- A one-pitch cap for the rear row of a keyboard, in two colours. Legends are added separately.
- Datum: the centre of the switch stem, on the face where the cap bears.
- Stem: a cross of 4 x 1.2 mm, 3.6 mm high. The cap must hold by friction and come off by hand.
- Stroke: 4 mm down. The cap's mount then dips into an opening of 7.2 x 5.9 mm in the switch's roof.
- Switch flange: 15.6 mm square, its top 5.6 mm below datum.
- Neighbouring caps: on a 19.05 mm pitch, with no contact. Light from below must get out between them.
- Top at most 13 mm above datum, shaped for a fingertip reaching from the front.
- 50 N straight down does no harm.
- 13 a keyboard, 780,000 a year.

At 780,000 a year this is a job for injection-moulded ABS, with one mould for both colours. The cap is 18.2 mm square at the skirt, so 0.85 mm is left between neighbours for play and light. It tapers to a 12 x 13.8 mm top, which gives a finger room and the mould its draft. The top is dished by 0.6 mm and rises 2° to the rear.

The walls are about 1.3 mm. The skirt reaches 1.1 mm below the bearing face, and so stops 0.5 mm above the flange at full stroke.

A 5.6 mm boss fits the switch's opening. Its socket is 1.17 mm wide, 0.03 mm tight on the stem's flanks, and 4.1 mm long, so the tips stay free. It flares at the mouth, then runs straight without draft to 3.7 mm, past the stem's tip. Above that it narrows up to the roof, which keeps the boss hollow. At 50 N the boss bears on about 16 mm², or 3 MPa.

CAD program (FreeCAD, mm):

```python
"""Number keycap.

The origin is on the stem's axis, level with the skirt's lower edge: 1.1 mm below the brief's datum.
"""

import math

import FreeCAD as App
import Part
from FreeCAD import Vector

PITCH = 19.05
DRAFT = 1
SWITCH_H = 6.6
SKIRT_Z, CAP_GAP, CAP_WALL, CAP_R, CAP_EDGE = 5.5, 0.85, 1.3, 1, 0.4
TOP_INSET, TOP_DEPTH, TOP_SHIFT, TOP_R = 3.1, 13.8, 1.6, 1.5
DISH = 0.6
height, slope = 10.9, 2  # height and slope of the rear row
STEM_BOSS_D, STEM_BOSS_Z = 5.6, SWITCH_H - SKIRT_Z  # MX mount
SOCKET_L, SOCKET_W, SOCKET_DEPTH = 4.1, 1.17, 3.7  # MX mount: 4.1 +0.05 by 1.17 +-0.02
SOCKET_MOUTH, SOCKET_FLARE, SOCKET_TAPER = 0.8, 0.06, 0.2


def cross(z, grow=0):
    a, b = (SOCKET_L + grow) / 2, (SOCKET_W + grow) / 2
    points = [(a, -b), (a, b), (b, b), (b, a), (-b, a), (-b, b),
              (-a, b), (-a, -b), (-b, -b), (-b, -a), (b, -a), (b, -b)]
    return Part.makePolygon([Vector(x, y, z) for x, y in points + points[:1]])


def rounded_rect(width, depth, r, z=0):
    x, y = width / 2, depth / 2
    a, b = x - r, y - r
    up = Vector(0, 0, 1)
    return Part.Wire([
        Part.makeLine(Vector(x, -b, z), Vector(x, b, z)),
        Part.makeCircle(r, Vector(a, b, z), up, 0, 90),
        Part.makeLine(Vector(a, y, z), Vector(-a, y, z)),
        Part.makeCircle(r, Vector(-a, b, z), up, 90, 180),
        Part.makeLine(Vector(-x, b, z), Vector(-x, -b, z)),
        Part.makeCircle(r, Vector(-a, -b, z), up, 180, 270),
        Part.makeLine(Vector(-a, -y, z), Vector(a, -y, z)),
        Part.makeCircle(r, Vector(a, -b, z), up, 270, 360),
    ])


def cap_body(inset=0):
    """The tapered, dished form of a cap, or the form that lies so far inside it."""
    width = PITCH - CAP_GAP
    top_width = width - 2 * TOP_INSET
    top = App.Placement(Vector(0, TOP_SHIFT, height), App.Rotation(Vector(1, 0, 0), slope))
    base_outline = rounded_rect(width - 2 * inset, width - 2 * inset, CAP_R - inset / 3)
    top_outline = rounded_rect(
        top_width - 2 * inset, TOP_DEPTH - 2 * inset, TOP_R - inset / 2, 0.2
    )
    top_outline.Placement = top
    body = Part.makeLoft([base_outline, top_outline], True)

    x = 0.7 * top_width
    left = Vector(-x, -width, DISH - inset)
    middle = Vector(0, -width, -DISH - inset)
    right = Vector(x, -width, DISH - inset)
    arc = Part.Arc(left, middle, right).toShape()
    sides = Part.makePolygon(
        [right, Vector(x, -width, 5 - inset), Vector(-x, -width, 5 - inset), left]
    )
    dish = Part.Face(Part.Wire([arc] + sides.Edges)).extrude(Vector(0, 2 * width, 0))
    dish.Placement = top

    body = body.cut(dish)
    top_face = max(body.Faces, key=lambda face: face.CenterOfMass.z)
    return body.makeFillet(CAP_EDGE, top_face.Edges)


# the socket flares at its mouth, is straight where it grips, and narrows only beyond the stem's tip
grip = Part.Face(cross(STEM_BOSS_Z)).extrude(Vector(0, 0, SOCKET_DEPTH))
mouth = Part.makeLoft(
    [cross(STEM_BOSS_Z, SOCKET_FLARE), cross(STEM_BOSS_Z + SOCKET_MOUTH)], True
)
relief = Part.makeLoft(
    [cross(STEM_BOSS_Z + SOCKET_DEPTH), cross(STEM_BOSS_Z + height, -SOCKET_TAPER)], True
)
boss = Part.makeCone(
    STEM_BOSS_D / 2,
    STEM_BOSS_D / 2 + height * math.tan(math.radians(DRAFT)),
    height,
    Vector(0, 0, STEM_BOSS_Z),
)
mount = boss.cut(grip).cut(mouth).cut(relief)

hollow = cap_body(CAP_WALL).cut(mount)
result = cap_body().cut(hollow)
Part.show(result)
```
